Four of these in each 24 V motor, 16,000 a year, hold a live brass brush sleeve in the aluminium rear shield and insulate it while it carries 10 A. Measured outward from a flat 35 mm pad on the shield, 54.5 mm from the motor's axis and pierced by a 25 mm hole, the sleeve (15 x 10 mm outside, 13 x 8 mm inside, long side along the motor) runs from -28.8 to 1.2 mm, has a 3 mm hole in each wide side at -5.8 mm, and gets leads soldered on at -19.5 and -22.5 mm. An M5 set screw arrives parallel to the motor's axis at -10.5 mm, and a user's M22 x 1 cap with 3.5 mm of thread clamps a 19 mm contact disc, 0.5 mm thick, on the sleeve's outer end.

Phenolic insulates, and as a thermoset it does not melt when leads are soldered to the sleeve. I press it round the sleeve, so no fit between them has to be machined. It also fills the sleeve's two 3 mm holes, and these plugs take the cap's thrust: each 100 N puts 100 / (2 x 7.1) = 7 MPa of shear on them.

A 34 mm head rests on the pad and sets the depth. The 24.8 mm plug leaves 0.1 mm all round for adhesive. It is 16 mm long, enough to surround the set screw's seat while the sleeve stays bare for soldering.

The seat is 5.1 mm wide and about 2 mm deep. The screw in it stops the holder from turning with the cap, and 2.9 mm of phenolic remains between screw and live sleeve.

Inside the head, the floor of the M22 x 1 thread lies 0.2 mm below the sleeve's end, so the disc is clamped on brass and not on phenolic.

The part in FreeCAD (millimetres):

```python
"""Brush holder. z = 0 on the shield's pad; moulded round its sleeve."""

from math import radians, tan
import FreeCAD as App
import Part
from FreeCAD import Vector

DRAFT = 1.5
HOLDER_SEAT = 54.5
HOLDER_D = 34
HOLDER_T = 6
HOLDER_HOLE = 25
HOLDER_L = 16
CAP_M = 22
CAP_FLOOR = 1
BRUSH = (13, 8, 18)
SLEEVE_WALL = 1
SLEEVE_L = 30
SLEEVE_TOP = 1.2
SLEEVE_KEY_D, SLEEVE_KEY_Z, HOLDER_GLUE = 3, -7, 0.1
SET_R = 44
SET_HOLE = 5.1
SET_DEPTH = 2


def section(points):
    """Half the section of a round piece, from its (r, z) corners."""
    corners = [Vector(r, 0, z) for r, z in points]
    return Part.Face(Part.makePolygon(corners + corners[:1]))


def turned(points):
    return section(points).revolve(Vector(0, 0, 0), Vector(0, 0, 1), 360)


def peg(d, tip, root, draft=DRAFT):
    """A round boss or core on Z: d across at its tip, wider toward its root."""
    return turned([(0, tip), (d / 2, tip), (d / 2 + abs(root - tip) * tan(radians(draft)), root), (0, root)])


SLEEVE = (BRUSH[0] + 2 * SLEEVE_WALL, BRUSH[1] + 2 * SLEEVE_WALL)


def make_sleeve():
    outer = Part.makeBox(*SLEEVE, SLEEVE_L, Vector(-SLEEVE[0] / 2, -SLEEVE[1] / 2, -SLEEVE_L))
    inner = Part.makeBox(*BRUSH[:2], SLEEVE_L, Vector(-BRUSH[0] / 2, -BRUSH[1] / 2, -SLEEVE_L))
    # the holder's phenolic fills these holes and takes the cap's thrust
    key = Part.makeCylinder(SLEEVE_KEY_D / 2, 2 * SLEEVE[1], Vector(0, -SLEEVE[1], SLEEVE_KEY_Z), Vector(0, 1, 0))
    return outer.cut(inner).cut(key)


HOLDER_R = HOLDER_HOLE / 2 - HOLDER_GLUE
SET_SEAT = App.Placement(Vector(HOLDER_R, 0, SET_R - HOLDER_SEAT), App.Rotation(Vector(0, 1, 0), 90))


def set_seat(out):
    return peg(SET_HOLE, -SET_DEPTH, out).transformed(SET_SEAT.toMatrix())


holder = turned([(0, -HOLDER_L), (HOLDER_R - 0.8, -HOLDER_L), (HOLDER_R - 0.15, 1 - HOLDER_L), (HOLDER_R, 0), (HOLDER_D / 2, 0), (HOLDER_D / 2 - 0.2, HOLDER_T),
                 (CAP_M / 2 + 0.5, HOLDER_T), (CAP_M / 2, HOLDER_T - 0.5), (CAP_M / 2, CAP_FLOOR), (0, CAP_FLOOR)])
rim = [e for e in holder.Edges
       if isinstance(e.Curve, Part.Circle)
       and abs(e.CenterOfMass.z - HOLDER_T) < 1e-4
       and e.Curve.Radius > CAP_M / 2 + 1]
holder = holder.makeFillet(0.8, rim)
holder = holder.cut(make_sleeve().translated(Vector(0, 0, SLEEVE_TOP)))
holder = holder.cut(Part.makeBox(*BRUSH[:2], 2 * SLEEVE_L, Vector(-BRUSH[0] / 2, -BRUSH[1] / 2, -SLEEVE_L)))
holder = holder.cut(set_seat(1))

result = holder.removeSplitter()
Part.show(result)
```
